Behind a robot's 7 inch screen, this piece presses the screen home and carries the whole head on the nod drive. From the screen's middle (x across, z up, mm), it screws to the head frame at (±60, 55.5) and (±72, -55.5), inside guides 165.6 x 100.6 that stand only beyond x = ±78, and stands 2 behind the screen, 165 x 100, which may be pressed only on its outer 4 mm at left and right, through foam, and has a circuit board 90 x 32 on its back at z = 26.5. The drive's bracket, 36 wide at its foot and reaching up to z = 4.5, takes M3 screws at (±12.5, -46.5) and (±12.5, -0.5) and has a tenon 3 long, 29 x 8 at (-3.5, -13.5); the drive's pivot plate, 6 thick on the bracket's side, has another as long, 6 x 8 at (-21, -27.5); a hand on the head bends the piece front to back with about 3 N m, and 50 are needed a year.

The hand's 3 N m enters at the corner screws and leaves at the bracket, and the plate must not bow onto the screen 2 mm in front. A flat sheet would, so depth goes into ribs.

The sheet is 3 mm thick, with a pad 54 x 60 and 7 thick where the bracket sits. The upper cross rib is 14 mm deep and runs to x = ±67. It is cut back round the bracket's foot. Upright ribs at both ends rise to meet it. I estimate 1.5 mm of bow, still to be tested.

A window 94 x 36 clears the screen's circuit board. The pad has inserts for the bracket's screws and two pockets for the tenons, with 0.3 mm of play at each side. The pockets are 3.5 mm deep: at 3, just the tenons' length, a tenon made slightly long would hold the bracket off the pad. That leaves 3.5 of the pad under them.

PETG is printed with the pressing face on the bed, which makes it flat and lets every rib rise upward. The corner holes are 3.6, since they lie up to 172 mm apart on two printed pieces.

CAD program (FreeCAD, mm):

```python
"""Back plate. Holds the screen's bezel on its ledge with two foam strips, and carries the head on its pad; deep ribs keep it off the screen's back.

Here z counts from 1.5 below the screen's middle, and y runs back from the robot's face; the pressing face lies at y = 14."""

import FreeCAD as App
import Part
from FreeCAD import Vector

PIVOT_Z = -26
PLAY, LEAD_IN = 0.3, 0.5  # clearance of printed pieces, and the chamfer on seats
INSERT_D = 4
INSERT_BOSS = 9
PILOT_L = 3
FOAM_GAP = 2
HORN_FACE = 18
HORN_GRIP = 5.4
ARM_X = 26.4
ARM_T = 8
WINDOW_DEPTH = 6
SCREEN = (165, 100, 6)
SCREEN_Z = 1.5
CONTROLLER = (90, 32)
CONTROLLER_Z = 28
PLATE_Y = WINDOW_DEPTH + SCREEN[2] + FOAM_GAP
PLATE, PLATE_PAD = (SCREEN[0] + PLAY, SCREEN[1] + PLAY, 3), (54, 60, 7)
PLATE_WINDOW, PLATE_WINDOW_AT, PAD_BELOW = (32, 36, 6), (44, -20), 3
RIB_W, RIB_X, RIB_Z = 6, 67, (-45, 7)  # ribs from the pad to the screws
RIB_DEPTH, RIB_ROOM = 14, 0.5  # the upper rib, and its room round the bracket's foot; the lower one stays shallow, to leave a finger's room to the arms that the head nods between
PLATE_SCREWS = [(s * x, z) for x, z in ((60, 57), (72, -54)) for s in (-1, 1)]
PLATE_CLEAR = 3.6  # their holes, ISO 273 coarse, since they lie far apart on two prints
BRACKET_Y = PLATE_Y + PLATE_PAD[2]
BRACKET_HALF = 18
BRACKET_FOOT_TOP = 6
BRACKET_SCREWS = [(x, z) for x in (-12.5, 12.5) for z in (-45, 1)]
TENON_H = 8
TENON_ROOM = 0.5  # the pockets are this much deeper than the tenons are long, so that bracket and pad meet
TENON_Z = PIVOT_Z + 14
TILT_SERVO_X = ARM_X + ARM_T - HORN_GRIP - HORN_FACE
CHEEK_T = 6
CHEEK_X = -BRACKET_HALF - CHEEK_T
Y = Vector(0, 1, 0)

PLATE_SEATS = [Vector(x, PLATE_Y, z) for x, z in PLATE_SCREWS]
BRACKET_SEATS = [Vector(x, BRACKET_Y, z) for x, z in BRACKET_SCREWS]


def raised(seats, by):
    return [seat + Y * by for seat in seats]


def block(x, y, z):
    """A box between two values on each axis."""
    return Part.makeBox(x[1] - x[0], y[1] - y[0], z[1] - z[0], Vector(x[0], y[0], z[0]))


def slab(x, z, width, height, depth, radius=0):
    """A plate about (x, z), from the pressing face back, with its corners rounded."""
    body = block((x - width / 2, x + width / 2), (PLATE_Y, PLATE_Y + depth), (z - height / 2, z + height / 2))
    if radius:
        body = body.makeFillet(radius, [e for e in body.Edges if e.BoundBox.YLength > depth / 2])
    return body


def lug(x, z, d, depth):
    """A tongue from within the plate, with its round end about (x, z)."""
    r = d / 2
    tip = r if z > 0 else -r
    a, b = Vector(x - r, PLATE_Y, 0.8 * z), Vector(x - r, PLATE_Y, z)
    c, e = Vector(x + r, PLATE_Y, z), Vector(x + r, PLATE_Y, 0.8 * z)
    outline = Part.Wire([
        Part.makeLine(a, b),
        Part.Arc(b, Vector(x, PLATE_Y, z + tip), c).toShape(),
        Part.makeLine(c, e),
        Part.makeLine(e, a),
    ])
    return Part.Face(outline).extrude(Y * depth)


def bore(seats, d, depth):
    """A hole down from each seat."""
    return [Part.makeCylinder(d / 2, depth, seat, Vector(0, -1, 0)) for seat in seats]


def rectangle(center, width, height):
    """A closed outline parallel to the face."""
    w, h = width / 2, height / 2
    corners = [center + Vector(x, 0, z) for x, z in ((-w, -h), (w, -h), (w, h), (-w, h))]
    return Part.makePolygon(corners + corners[:1])


def mortise(seat, width, height, depth):
    """A pocket with a lead-in, down from the seat."""
    pocket = Part.makeBox(width, depth, height, seat - Vector(width / 2, depth, height / 2))
    mouth = Part.makeLoft([
        rectangle(seat, width + 2 * LEAD_IN, height + 2 * LEAD_IN),
        rectangle(seat - Y * LEAD_IN, width, height),
    ], True, True)
    return [pocket, mouth]


(width, height, thick), (pad_w, pad_h, pad_t) = PLATE, PLATE_PAD
bottom, crest, (low, high) = SCREEN_Z - height / 2, PLATE_Y + RIB_DEPTH, (RIB_Z[1] - RIB_W / 2, RIB_Z[1] + RIB_W / 2)

plate = slab(0, SCREEN_Z, width, height, thick, 1)
windows = [slab(0, CONTROLLER_Z, CONTROLLER[0] + 4, CONTROLLER[1] + 4, thick, 2)]
for s in (-1, 1):
    windows.append(slab(s * PLATE_WINDOW_AT[0], PLATE_WINDOW_AT[1], PLATE_WINDOW[0], PLATE_WINDOW[1], thick, PLATE_WINDOW[2]))
for window in windows:
    plate = plate.cut(window)

parts = [lug(x, z, INSERT_BOSS, thick) for x, z in PLATE_SCREWS]
parts.append(slab(0, bottom - PAD_BELOW + pad_h / 2, pad_w, pad_h, pad_t, 4))
parts += [slab(0, z, 2 * RIB_X, RIB_W, pad_t) for z in RIB_Z]
parts += [slab(x, SCREEN_Z, RIB_W, height, pad_t) for x in (-RIB_X, RIB_X)]

upper_rib = block((-RIB_X, RIB_X), (BRACKET_Y, crest), (low, high))
parts.append(upper_rib.cut(block((-BRACKET_HALF - RIB_ROOM, BRACKET_HALF + RIB_ROOM), (BRACKET_Y, crest), (low, BRACKET_FOOT_TOP + RIB_ROOM))))

# the upright ribs rise to meet the upper one
for x in (-RIB_X, RIB_X):
    points = [Vector(x - RIB_W / 2, y, z) for y, z in ((BRACKET_Y, bottom), (crest, low), (crest, high), (BRACKET_Y, bottom + height))]
    parts.append(Part.Face(Part.makePolygon(points + points[:1])).extrude(Vector(RIB_W, 0, 0)))

plate = plate.multiFuse(parts).removeSplitter()

for hole in bore(raised(PLATE_SEATS, thick), PLATE_CLEAR, thick) + bore(BRACKET_SEATS, INSERT_D, pad_t):
    plate = plate.cut(hole)
for (x0, x1), z in (((-BRACKET_HALF, TILT_SERVO_X), TENON_Z), ((CHEEK_X, -BRACKET_HALF), PIVOT_Z)):
    for tool in mortise(Vector((x0 + x1) / 2, BRACKET_Y, z), x1 - x0 + 2 * PLAY, TENON_H + 2 * PLAY, PILOT_L + TENON_ROOM):
        plate = plate.cut(tool)

result = plate
Part.show(result)
```
